We need a small link between a servo's output shaft and the potentiometer that reads its angle. Any looseness here becomes a position error.

Take the shaft's lower end face as datum. Its steel socket runs 3 mm up from there, ø3.6 and 3.1 over one flat. The potentiometer's shaft comes up the same axis to the same depth, ø1.5 and 1.15 over its flat. Both flats face the same way, and the link must not go in turned round. It is pushed into the socket first; the socket then comes down over the potentiometer's shaft, out of the fitter's sight.

It turns 95 degrees each way, carries only the potentiometer's friction, and lives near greased gears. 10,000 a year.

The torque is tiny and the fit is everything, so this is an acetal moulding that can give a little at both shafts.

It is 3 mm long and ø3.64 outside, 0.04 over the socket, so it stays put. A flat outside and a flat in the bore face the same way, which allows one angle only. They don't stop it going in upside down: the tapered end must go first, and the square end, 0.04 over the socket, resists.

Moulded flats can't be held tight enough to remove all play. I leave 0.05 mm there and add ribs of 0.25 radius that overlap the metal by 0.1 and crush on assembly: two on the outer flat, two on the inner flat and one opposite them in the bore.

The top is tapered to enter the socket. The bore's mouth opens to ø1.9, to find the 1.5 mm shaft blind.

The model, in CadQuery:

```python
"""Coupler. Flatted outside and inside, so that it fits at one angle only; crush ribs take up the play at both flats.

Z counts from the servo's base, so the output shaft's lower end face is at 20.8.
"""

import math

import cadquery as cq

SMALL_LEAD_IN = 0.2
Z_JOURNAL = 20.8
SOCKET, SOCKET_DEPTH = (3.6, 3.1), 3  # diameter and size over the flat
COUPLER_GRIP, COUPLER_PLAY = 0.04, 0.05  # on the socket's diameter; a side, where ribs take it up
RIB_R, RIB_CRUSH, OUTER_RIB_PITCH, INNER_RIB_PITCH = 0.25, 0.1, 1.4, 0.7
POT_SHAFT = (1.5, 1.15)


def level(z):
    return cq.Workplane("XY", origin=(0, 0, z))


def flatted_outline(plane, section, play=0.0):
    """A round with one flat, toward +X."""
    d, over_flat = section
    r, x = d / 2 + play, over_flat - d / 2 + play
    y = math.sqrt(r**2 - x**2)
    return plane.moveTo(x, -y).lineTo(x, y).threePointArc((-r, 0), (x, -y)).close()


def turned(profile):
    """The solid of a half section given as (diameter, z) corners."""
    return (
        cq.Workplane("XZ")
        .polyline([(d / 2, z) for d, z in profile])
        .close()
        .revolve(360, (0, 0), (0, 1))
    )


(socket_d, socket_flat), (shaft_d, shaft_flat) = SOCKET, POT_SHAFT
z_top, sunk, lead = Z_JOURNAL + SOCKET_DEPTH, RIB_R - RIB_CRUSH, 2 * SMALL_LEAD_IN

outside = flatted_outline(
    level(Z_JOURNAL), (socket_d + COUPLER_GRIP, socket_flat + COUPLER_GRIP / 2 - COUPLER_PLAY)
).extrude(SOCKET_DEPTH)
bore = flatted_outline(level(Z_JOURNAL), POT_SHAFT, COUPLER_PLAY).extrude(SOCKET_DEPTH)

rib_points = [(-shaft_d / 2 - sunk, 0)]
for x, pitch in (
    (socket_flat - socket_d / 2 - sunk, OUTER_RIB_PITCH),
    (shaft_flat - shaft_d / 2 + sunk, INNER_RIB_PITCH),
):
    rib_points += [(x, -pitch / 2), (x, pitch / 2)]
ribs = level(Z_JOURNAL).pushPoints(rib_points).circle(RIB_R).extrude(SOCKET_DEPTH)

# Lead-ins: outside at the top, inside at the bottom
mouth, wide = shaft_d + lead, socket_d + lead
lead_ins = turned(
    [
        (mouth, Z_JOURNAL),
        (wide, Z_JOURNAL),
        (wide, z_top - 1.5 * lead),
        (wide - 3 * lead, z_top),
        (0, z_top),
        (0, Z_JOURNAL + mouth / 2),
    ]
)

result = outside.cut(bore).union(ribs).intersect(lead_ins)
```
